This piece joins a robot's roll reducer to its wrist, and a cable harness coils round it. Datum: the reducer's output face; y is up.

- Reducer: 20 mm bore, eight M3 threads on 43 mm (first at 22.5°), 3 mm dowel at 0° standing 3.5 mm out. Grease must stay in.
- Wrist face at 62.5 mm: 28 mm bore, 3 mm dowel hole at x = 20. M4 screws at x ±14.1, y +14.1, and at x ±15, y −14, these with heads leaning up 20°.
- Harness: two bands, 12 × 2 mm, bending radius 18 mm or more where they move, coiled in an 80 mm bore between 7 and 39.5 mm. A 31 mm clamp with a 2.9 mm tapping screw holds them at 23.25 mm, on −x. They leave through the wrist's bore.
- A fixed cover with a 55.8 mm bore surrounds it from 49 to 58.4 mm.
- A 6 × 22 mm stop pin points to −x at 45.3 mm and must reach past 33.7 mm radius.
- Load: 66 N m bending, 23 N m torque. 4,000 a year.

The bending radius fixes the waist: 36 mm, twice 18. The rest is a spool turned from 6061-T6 bar, with both pilots cut in one chucking so that wrist and reducer share an axis.

The 22 mm bore is blind and leaves a solid floor toward the reducer; an O-ring groove seals the face. The bands enter by a 24 × 15 mm slot with R3 edges. At this slot, the weakest section, 66 N m gives about 30 MPa.

Opposite the slot is a flat for the clamp, with a 2 mm web under it. Its screw goes in from the bore, and the driver passes through the slot.

The 55 mm foot takes eight M3 screws, sunk to 3.8 mm from the face. Their 6 mm driver ways run from the wrist end, 0.5 mm outside the waist. A 78 mm rim, 2 mm thick, keeps the coil away from the stop pin, which is pressed 12 mm deep.

CAD program (CadQuery, mm):

```python
"""Output hub. From reducer 4 to the wrist, and the spool of the harness, which enters by the round-edged slot and leaves through the bore."""

from math import cos, radians, sin, tan
import cadquery as cq

ARM = 302
LEAD_IN = 0.5
SLIP = 0.02  # off a pilot that goes into an H7 bore
PITCH = {2.5: 0.45, 3: 0.5, 4: 0.7, 5: 0.8}
CLEAR = {2.5: 2.9, 3: 3.4, 4: 4.5}
DRILL_POINT = 140
DOWEL_D, DOWEL_L, DOWEL_GRIP = 3, 8, 0.02
DOWEL_SEAT = DOWEL_D - DOWEL_GRIP  # the hole that a pin is pressed into
DOWEL_SLOT, DOWEL_END_PLAY = (0.5, DOWEL_D + SLIP), 0.4  # radial travel and width, over a reducer's dowel: the pilot centres, the dowel only clocks
GEAR_4_L = 23
OUT_PROUD = 0.5
OUT_4 = GEAR_4_L + OUT_PROUD
OUT_PCD = 43
OUT_BORE = 20
OUT_PILOT_L = 3
OUT_DOWEL_HOLE = 4.5  # depth in output 4
OUT_SLOT_DEPTH = DOWEL_L - OUT_DOWEL_HOLE + DOWEL_END_PLAY
OUT_ANGLES = [a + 22.5 for a in range(0, 360, 45)]
DIAGONALS = [45, 135, 225, 315]
OUTPUT_ORING_BORE = 26
ORING_GROOVE = (2, 1.2)
ORING_STRETCH = 0.4  # so that a ring stays in its groove while the piece is fitted
MOTOR_WALL = 13.5
MOTOR_4_X = 55
REDUCER_4_X = MOTOR_4_X + MOTOR_WALL
HUB_X = REDUCER_4_X + OUT_4
HUB_D, HUB_FOOT_L, HUB_SCREW_SEAT, HUB_WAIST_D, HUB_WAIST_L = 55, 7, 3.8, 36, 32.5  # the screw heads lie sunk in the foot
HUB_RIM = (78, 2)  # closes the coil's chamber toward the stop
HUB_PILOT, HUB_BORE = (28, 3), (22, 56)
HUB_SLOT, HUB_SLOT_FLAT, HUB_SLOT_EDGE_R, HUB_SLOT_FLOOR = (24, 15), 14.3, 3, 7
HUB_PCD, ACCESS_D = 40, 6
LOW_SCREWS, LOW_SCREW_LEAN = (15, -14), 20  # to each side, height on the joint face
LOW_SPOT_FACE = (5, 1)
COIL_Z = HUB_FOOT_L + HUB_WAIST_L / 2
SADDLE_FLAT = 17
STOP_PIN_D = 6
HUB_PIN_SEAT = 12
HUB_PIN_Z = 45.3
WRIST_REAR = -147.5
COUNTERBORE_D = 6
SHEET_T = 2
HUB_L = ARM + WRIST_REAR - HUB_X


def circle_of(pcd, angles):
    return [(pcd / 2 * cos(radians(a)), pcd / 2 * sin(radians(a))) for a in angles]


def level(z):
    return cq.Workplane("XY", origin=(0, 0, z))


def under(z):
    """A face that looks down; its y runs against the piece's."""
    return cq.Workplane(cq.Plane((0, 0, z), (1, 0, 0), (0, 0, -1)))


def ahead(x):
    return cq.Workplane("YZ", origin=(x, 0, 0))


def behind(x):
    """A face that looks to the rear; its y runs against the piece's z."""
    return cq.Workplane(cq.Plane((x, 0, 0), (0, 1, 0), (-1, 0, 0)))


def low_hub_face(offset):
    """The leaning face of the low wrist screws."""
    normal = (0, sin(radians(LOW_SCREW_LEAN)), cos(radians(LOW_SCREW_LEAN)))
    origin = (0, LOW_SCREWS[1] + offset * normal[1], HUB_L + offset * normal[2])
    return cq.Workplane(cq.Plane(origin, (1, 0, 0), normal))


def turned(profile):
    """A profile of (radius, height) revolved about Z."""
    return cq.Workplane("XZ").polyline(profile).close().revolve(360, (0, 0, 0), (0, 1, 0))


def point_l(r):
    """Length of a drill's point."""
    return r / tan(radians(DRILL_POINT / 2))


def flat(face, spots, d, depth):
    return face.pushPoints(spots).circle(d / 2).extrude(-depth)


def pointed(face, spots, d, depth, drill, deep):
    """Holes opened by a drill that goes deeper than the finished diameter."""
    r = drill / 2
    room = turned([(0, 0), (d / 2, 0), (d / 2, -depth), (r, -depth), (r, -deep), (0, -deep - point_l(r))]).val()
    return face.pushPoints(spots).eachpoint(lambda at: room.moved(at), True)


def tapped(face, spots, d, depth):
    return pointed(face, spots, d, depth, d - PITCH[d], depth + 3 * PITCH[d])


def reamed(face, spots, d, depth):
    return pointed(face, spots, d, depth, round(d - 0.2, 1), depth + 1)


OUT_SPOTS = circle_of(OUT_PCD, OUT_ANGLES)
HUB_SPOTS, HUB_DOWEL = circle_of(HUB_PCD, DIAGONALS[:2]), circle_of(HUB_PCD, [0])
LOW_SPOTS = [(-LOW_SCREWS[0], 0), (LOW_SCREWS[0], 0)]


def hub_profiles():
    """Foot, waist and head, from the reducer to the wrist, and the bore, from the wrist end inward."""
    c, pilot, r, waist, rim = LEAD_IN, (OUT_BORE - SLIP) / 2, HUB_D / 2, HUB_WAIST_D / 2, HUB_RIM[0] / 2
    nose, end, neck = (HUB_PILOT[0] - SLIP) / 2, HUB_L + HUB_PILOT[1], HUB_FOOT_L + HUB_WAIST_L
    bore, floor = HUB_BORE[0] / 2, end - HUB_BORE[1]
    return ([(pilot - c, -OUT_PILOT_L), (pilot, c - OUT_PILOT_L), (pilot, 0), (r - c, 0), (r, c), (r, HUB_FOOT_L)],
            [(waist, HUB_FOOT_L), (waist, neck)],
            [(rim, neck), (rim, neck + HUB_RIM[1]), (r, neck + HUB_RIM[1]), (r, HUB_L - c), (r - c, HUB_L), (nose, HUB_L), (nose, end - c), (nose - c, end)],
            [(bore + 1, end), (bore, end - 1), (bore, floor), (0, floor - point_l(bore))])


foot, waist, head, bore = hub_profiles()
hub = turned([(0, -OUT_PILOT_L), *foot, *waist, *head, *bore])

# flats of the waist
for x in (HUB_SLOT_FLAT + HUB_D / 2, -SADDLE_FLAT - HUB_D / 2):
    hub = hub.cut(cq.Workplane("XY").box(HUB_D, HUB_D, HUB_WAIST_L).translate((x, 0, COIL_Z)))

# harness slot
hub = hub.cut(ahead(HUB_SLOT_FLOOR).center(0, COIL_Z).slot2D(*HUB_SLOT, 90).extrude(HUB_WAIST_D / 2))
slot_edges = hub.faces(">X").val().innerWires()[0].Edges()
hub = hub.newObject(slot_edges).fillet(HUB_SLOT_EDGE_R)

# O-ring groove and radial dowel slot in the foot
groove_w, groove_depth = ORING_GROOVE
groove_middle = OUTPUT_ORING_BORE + ORING_STRETCH + groove_w
hub = hub.cut(level(0).circle((groove_middle + groove_w) / 2).circle((groove_middle - groove_w) / 2).extrude(groove_depth))
hub = hub.cut(level(0).center(OUT_PCD / 2, 0).slot2D(sum(DOWEL_SLOT), DOWEL_SLOT[1]).extrude(OUT_SLOT_DEPTH))

HUB_HOLES = {
    "driver ways and screw seats": flat(level(HUB_L), OUT_SPOTS, ACCESS_D, HUB_L - HUB_SCREW_SEAT),
    "wrist screws": tapped(level(HUB_L), HUB_SPOTS, 4, 11),
    "low spot faces": flat(low_hub_face(LOW_SPOT_FACE[1]), LOW_SPOTS, LOW_SPOT_FACE[0], 2 * LOW_SPOT_FACE[1]),
    "low wrist screws": tapped(low_hub_face(-LOW_SPOT_FACE[1]), LOW_SPOTS, 4, 9.5),
    "saddle screw seat": flat(ahead(1 - HUB_BORE[0] / 2), [(0, COIL_Z)], COUNTERBORE_D, SADDLE_FLAT - SHEET_T + 1 - HUB_BORE[0] / 2),
    "saddle screw": flat(behind(-SADDLE_FLAT), [(0, -COIL_Z)], CLEAR[3], SHEET_T),
    "stop pin": reamed(behind(-HUB_D / 2), [(0, -HUB_PIN_Z)], STOP_PIN_D - DOWEL_GRIP, HUB_PIN_SEAT),
    "wrist dowel": reamed(level(HUB_L), HUB_DOWEL, DOWEL_SEAT, DOWEL_L / 2),
    "output screws": flat(under(0), OUT_SPOTS, CLEAR[3], HUB_SCREW_SEAT),
}
for holes in HUB_HOLES.values():
    hub = hub.cut(holes)

result = hub
```
